A right-angle gear unit needs an oil-tight side cover that lines up with its case and carries the far bearings of two shafts; 20,000 a year. With X toward the motor, Y up and Z along the output axis from mid-width, the case's gasket ends at Z -47.5, within X -63 to 125, Y ±63, the output shaft turns in a 68 mm ball bearing at Z -30 to -45 with a 68 mm seal outside, and the pinion shaft at X 57.6, Y 7 in a 35 mm tapered bearing whose cup ends at Z -44.75 and is shimmed with the case closed. A machine may bolt to this side by a 75 h8 spigot and M6 screws on a 90 mm circle at Z -55 and jam with 130 Nm, and M10 x 1 plugs with 3 mm heads must vent the unit unless this side is down.

Two bearing seats must stay in line with the case, and a machine's 130 Nm may hang on this side: 0.72 kN at each of four threads 45 mm from the axis. The cover is die-cast in A380. Joint face, seats and dowel holes are machined in one set-up, so two 4 mm dowels 167 mm apart bring the seats back into line whenever it is refitted. Fifteen M4 screws clamp the 4.5 mm plate; two of them flank the pinion shaft, whose thrust pushes the cover outward. The 35 mm seat runs right through and has a circlip groove, so cup and shim go in from outside with the cover tight. A straight 68 mm bore lets the output seal out the same way. Four oil ports have seats 3.5 mm below the mounting face, which keeps the plug heads 0.5 mm under it. Two M4 jacking threads lift the cover off its gasket.

The model, in build123d:

```python
"""Cover."""

from functools import cache
from math import asin, cos, degrees, radians, sin
from build123d import *

STOCK = 0.5
EDGE = 0.5
SLIP = 0.03
CLEAR = {3: 3.4, 4: 4.5, 6: 6.6, 8: 9}  # ISO 273
PITCH = {3: 0.5, 4: 0.7, 6: 1, 10: 1, 16: 1.5, 20: 1.5}
TAP_DEPTH, CORE_PIN, CORE_DEPTH = {4: 10, 6: 13}, 4.8, 16
CENTRES = 58
RISE = 7
MESH_ANGLE = degrees(asin(RISE / CENTRES))
LAY = (CENTRES * cos(radians(MESH_ANGLE)), RISE)  # axis of the pinion shaft
OUTPUT_BEARING = (40, 68, 15)
TAPER_BEARING = (15, 35, 11.75)
OUTPUT_SHIM, TAPER_SHIM = (55, 67.8, 0.5), (25, 34.8, 0.5)  # DIN 988, picked to set play and backlash
OUTPUT_CLIP = (61, 71, 2.5)
OUTPUT_GROOVE = 2.65
TAPER_CLIP = (30.2, 37, 1.5)
TAPER_GROOVE = 1.6
OUTPUT_BORE, TAPER_BORE = OUTPUT_BEARING[1], TAPER_BEARING[1]  # H6: the outer rings have a standing load, and slide
HEIGHT, SIDE, END = 63, 47, 125
BLOCK, BLOCK_END, NECK = 62, 70, 60
WALL = 3.5
POCKET_DRAFT = 2
POCKET_END = 62
POCKET_DEPTH = 24.5
FACE, SPIGOT_D, SPIGOT_TOP, OUTPUT_CIRCLE = 55, 75, 57.5, 90
FLOOR = SIDE - POCKET_DEPTH - WALL
WHEEL_ROOM, BEVEL_ROOM, LAND, END_WALL = 50.5, 31.2, 4, 7
FAR_POCKET_IN = 28.5
BOSS = 5.5
FAR_BOSS = 5
BOSS_Z = 36
HUB_WALL = 4.5
SCREW_BLOCK, SCREW_NECK, SCREW_END, SCREW_PAIR = 57.5, 55.5, 121, 15
SCREW_BOSS = 4
UPPER_SCREWS = [(-SCREW_BLOCK, SCREW_PAIR), (-SCREW_PAIR, SCREW_BLOCK), (SCREW_PAIR, SCREW_BLOCK), (80, SCREW_NECK), (SCREW_END, SCREW_NECK)]
END_SCREWS, THRUST_SCREWS = [(SCREW_END, y) for y in (24, -7, -37)], [(66.5, 41), (66.5, -28.5)]  # the last two flank the pinion shaft
RIM_SCREWS = END_SCREWS + [(x, up * y) for up in (1, -1) for x, y in UPPER_SCREWS]
COVER_SCREWS = RIM_SCREWS + THRUST_SCREWS
JACKS = [(0, SCREW_BLOCK), (113, -25)]  # M4 threads that lift the cover
DOWELS = [(-SCREW_BLOCK, 0), (100, SCREW_NECK)]
DOWEL = (4, 12)
OIL_X = 96
OIL_PORTS = [(OIL_X, 36), (OIL_X, 1), (OIL_X, -48), (0, -50)]  # breather, level, and a drain for each of the two sumps
OIL_THREAD, OIL_BOSS, OIL_SEAT, OIL_DEPTH = 10, 14.5, 16, 8  # M10 x 1, for DIN 908 plugs
GASKET_T = 0.5
COVER_T = 4.5
FAR_LUGS = (41, 53, 32)
FIELD = 0.2  # inside the joint the cover lies lower, and stays as cast
COVER_IN = SIDE + GASKET_T
COVER_OUT = COVER_IN + COVER_T
PLUG_Z = COVER_OUT - STOCK  # the plugs' heads stay under the mounting face
BEARING_IN = 30
CLIP_Z = BEARING_IN + OUTPUT_BEARING[2] + OUTPUT_SHIM[2]
GROOVE_Z = (CLIP_Z + OUTPUT_CLIP[2] - OUTPUT_GROOVE, CLIP_Z + OUTPUT_CLIP[2])
WHEEL_MOUNT = 28
MOTOR_OFFSET = 5
LAY_FAR = -MOTOR_OFFSET - WHEEL_MOUNT
TAPER_SEAT = TAPER_BEARING[2] + TAPER_SHIM[2]
CAP_Z = LAY_FAR - TAPER_SEAT - TAPER_CLIP[2]
STUD_SQUARE = 64
CUT = Mode.SUBTRACT


def level(z):
    return Plane.XY.offset(z)


def circle_of(radius, start=0, count=4):
    return [(radius * cos(radians(start + 360 * k / count)), radius * sin(radians(start + 360 * k / count))) for k in range(count)]


def patch(x0, x1, y0, y1, mode=Mode.ADD):
    with Locations(((x0 + x1) / 2, (y0 + y1) / 2)):
        Rectangle(abs(x1 - x0), abs(y1 - y0), mode=mode)


def tapered(sketch, z0, z1, angle=0, mode=Mode.ADD, plane=Plane.XY, round_off=0):
    """Extrudes a sketch from z0 to z1; it narrows by the draft angle on the way."""
    bodies = []
    for face in sketch.faces():
        with BuildPart() as body:
            extrude(level(z0) * face, z1 - z0, dir=(0, 0, 1))
            if angle:
                draft(body.faces().filter_by(Plane.XY, reverse=True), Plane((0, 0, z0), z_dir=(0, 0, z1 - z0)), angle)
            if round_off:
                fillet(body.edges().group_by(Axis.Z)[-(z1 > z0)], round_off)
        bodies.append(plane * body.part)
    add(bodies, mode=mode)


def disc(d, z0, z1, at=((0, 0),), angle=0, mode=Mode.ADD, plane=Plane.XY):
    """Round bosses or holes from z0 to z1."""
    with BuildSketch() as section:
        with Locations(*at):
            Circle(d / 2)
    tapered(section.sketch, z0, z1, angle, mode, plane)


def blend(part, z, radius):
    """Rounds the foot of the last feature, which stands on the level z."""
    fillet([e for e in part.edges(Select.LAST) if max(abs((e @ t).Z - z) for t in (0, 0.5, 1)) < 0.01 and e.is_interior], radius)


def tapped(size, plane, at, depth=None):
    """Blind threads into a face, drilled three pitches deeper."""
    depth = depth or TAP_DEPTH[size]
    disc(size, 0, -depth, at, mode=CUT, plane=plane)
    disc(size - PITCH[size], 0, -depth - 3 * PITCH[size], at, mode=CUT, plane=plane)


def seat(d, mouth, floor, at=((0, 0),), plane=Plane.XY):
    """A bored seat with a lead-in."""
    disc(d, mouth, floor, at, mode=CUT, plane=plane)
    disc(d + 2 * EDGE, mouth, mouth + (1 if floor > mouth else -1), at, 45, CUT, plane)


def corner_pockets(inner, outer, radius, bevel_radius=0):
    with BuildSketch() as pockets:
        for up in (1, -1):
            patch(-outer, -inner, up * inner, up * outer)
            patch(inner, POCKET_END, up * inner, up * outer)
        Circle(radius, mode=CUT)
        if bevel_radius:
            with Locations(LAY):
                Circle(bevel_radius, mode=CUT)
        fillet(pockets.vertices(), 2.2)
    return pockets.sketch


@cache
def opening():
    """The mouth of the gear room in the far face."""
    reach, arm, high, wall = BLOCK - LAND, FAR_POCKET_IN - LAND, NECK - LAND, END - END_WALL
    (screws, upper), (_, lower) = THRUST_SCREWS
    with BuildSketch() as mouth:
        Circle(WHEEL_ROOM)
        Rectangle(2 * arm, 2 * reach)
        patch(-reach, 0, -arm, arm)
        patch(POCKET_END + LAND, wall, -high, high)
        patch(POCKET_END, screws + SCREW_BOSS, lower - SCREW_BOSS, upper + SCREW_BOSS, CUT)
        patch(0, wall, -arm, 0)
        with Locations(LAY):
            Circle(BEVEL_ROOM)
        with Locations(*RIM_SCREWS, *DOWELS, JACKS[0]):
            Circle(SCREW_BOSS, mode=CUT)
        with Locations(*[(END, RISE + up * STUD_SQUARE / 2) for up in (1, -1)]):
            Rectangle(2 * (TAP_DEPTH[6] + 6), 2 * BOSS, mode=CUT)
        fillet(mouth.vertices(), 2.2)
    return mouth.sketch


@cache
def cover_outline():
    notches = corner_pockets(FAR_POCKET_IN, BLOCK_END, WHEEL_ROOM + WALL, BEVEL_ROOM + WALL)
    with BuildSketch() as outline:
        Rectangle(2 * BLOCK - 1, 2 * BLOCK - 1)
        patch(0, END, -NECK, NECK)
        add(notches, mode=CUT)
        fillet([v for v in outline.vertices() if max(-v.X, abs(v.Y)) > NECK - 2], 5)
    return outline.sketch


def thread_bosses(radius):
    """Behind the four threads of an output face."""
    with BuildSketch() as bosses:
        with PolarLocations(OUTPUT_CIRCLE / 2 - radius, 4):
            SlotCenterToCenter(2 * radius, 2 * radius)
    return bosses.sketch


def lugs(ring, reach, wide, inset=0, hub=None):
    """The outline of an output face, with the pinion shaft's hub if that comes through."""
    with BuildSketch() as face:
        Rectangle(3 * reach, wide - 2 * inset)
        Rectangle(wide - 2 * inset, 3 * reach)
        with Locations(Rot(0, 0, 45)):
            Circle(reach - inset, mode=Mode.INTERSECT)
        Circle(ring - inset)
        if hub:
            with Locations(hub):
                Circle(TAPER_BORE / 2 + HUB_WALL + 0.5)
        fillet(face.vertices(), 2 if hub else 3)
    return face.sketch


def output_boss(plane, size, hub=None):
    """The four-lugged face and the spigot round the output, as cast."""
    disc(SPIGOT_D + 3 * STOCK, FACE, SPIGOT_TOP + STOCK, angle=4, plane=plane)
    tapered(lugs(*size, hub=hub), SIDE, FACE + STOCK, 8, plane=plane)


def output_seat(plane):
    """Machines the face, spigot, bore, circlip groove and four threads of one output side."""
    with BuildSketch(plane.offset(FACE)) as face:
        Circle(END)
        Circle(SPIGOT_D / 2, mode=CUT)
    extrude(face.sketch, WALL, mode=CUT)
    disc(2 * HEIGHT, SPIGOT_TOP, HEIGHT, mode=CUT, plane=plane)
    seat(OUTPUT_BORE, SPIGOT_TOP, FLOOR, plane=plane)
    seat(OUTPUT_BORE, BEARING_IN, CLIP_Z, plane=plane)
    disc(OUTPUT_CLIP[1], *GROOVE_Z, mode=CUT, plane=plane)
    tapped(6, plane.offset(FACE), circle_of(OUTPUT_CIRCLE / 2))


FAR_OUTPUT = Plane((0, 0, 0), (1, 1, 0), (0, 0, -1))


@cache
def cover_casting():
    outline, mouth, inner = cover_outline(), opening(), -COVER_IN - FIELD
    with BuildPart() as casting:
        tapered(outline, STOCK - COVER_IN, -COVER_OUT, 3)
        fillet(casting.edges().group_by(Axis.Z)[0], 1)
        output_boss(FAR_OUTPUT, FAR_LUGS, FAR_OUTPUT.to_local_coords(Vector(LAY)))
        blend(casting, -COVER_OUT, 1)
        tapered(mouth, 0, inner, mode=CUT)
        with BuildSketch() as hubs:
            Circle(OUTPUT_BEARING[1] / 2 + HUB_WALL)
            with Locations(LAY):
                Circle(TAPER_BEARING[1] / 2 + HUB_WALL)
            fillet([v for v in hubs.vertices() if v.Y and v.X < CENTRES], 1.5)
        tapered(hubs.sketch, inner, -BEARING_IN, POCKET_DRAFT)
        blend(casting, inner, 0.8)
        tapered(thread_bosses(FAR_BOSS), -inner, BOSS_Z, 1.5, plane=FAR_OUTPUT)
        disc(CORE_PIN, FACE + STOCK, FACE + STOCK - CORE_DEPTH, circle_of(OUTPUT_CIRCLE / 2), 1.5, CUT, FAR_OUTPUT)
        disc(OIL_BOSS, inner, OIL_DEPTH - PLUG_Z, OIL_PORTS, 3)
        disc(OIL_THREAD - 1.5, OIL_DEPTH - PLUG_Z, -COVER_OUT, OIL_PORTS, 3, CUT)
        disc(OUTPUT_BEARING[1] - STOCK, -BEARING_IN, -HEIGHT, angle=1, mode=CUT)
        disc(TAPER_BEARING[1] - STOCK, -BEARING_IN, -HEIGHT, [LAY], 1, CUT)
    return casting.part


casting, mouth = cover_casting(), opening()
with BuildPart() as cover:
    add(casting)
    with BuildSketch() as joint:
        patch(-BLOCK, END, -BLOCK, BLOCK)
        add(mouth, mode=CUT)
    tapered(joint.sketch, -COVER_IN, 0, mode=CUT)
    output_seat(FAR_OUTPUT)
    seat(TAPER_BORE, -FACE, 0, [LAY])
    disc(TAPER_CLIP[1], CAP_Z, CAP_Z + TAPER_GROOVE, [LAY], mode=CUT)
    disc(OIL_SEAT, -PLUG_Z, -COVER_OUT, OIL_PORTS, mode=CUT)
    for d, places in ((CLEAR[4], COVER_SCREWS), (4, JACKS), (DOWEL[0] + SLIP, DOWELS), (OIL_THREAD, OIL_PORTS)):
        disc(d, -FACE, 0, places, mode=CUT)

result = cover.part
```
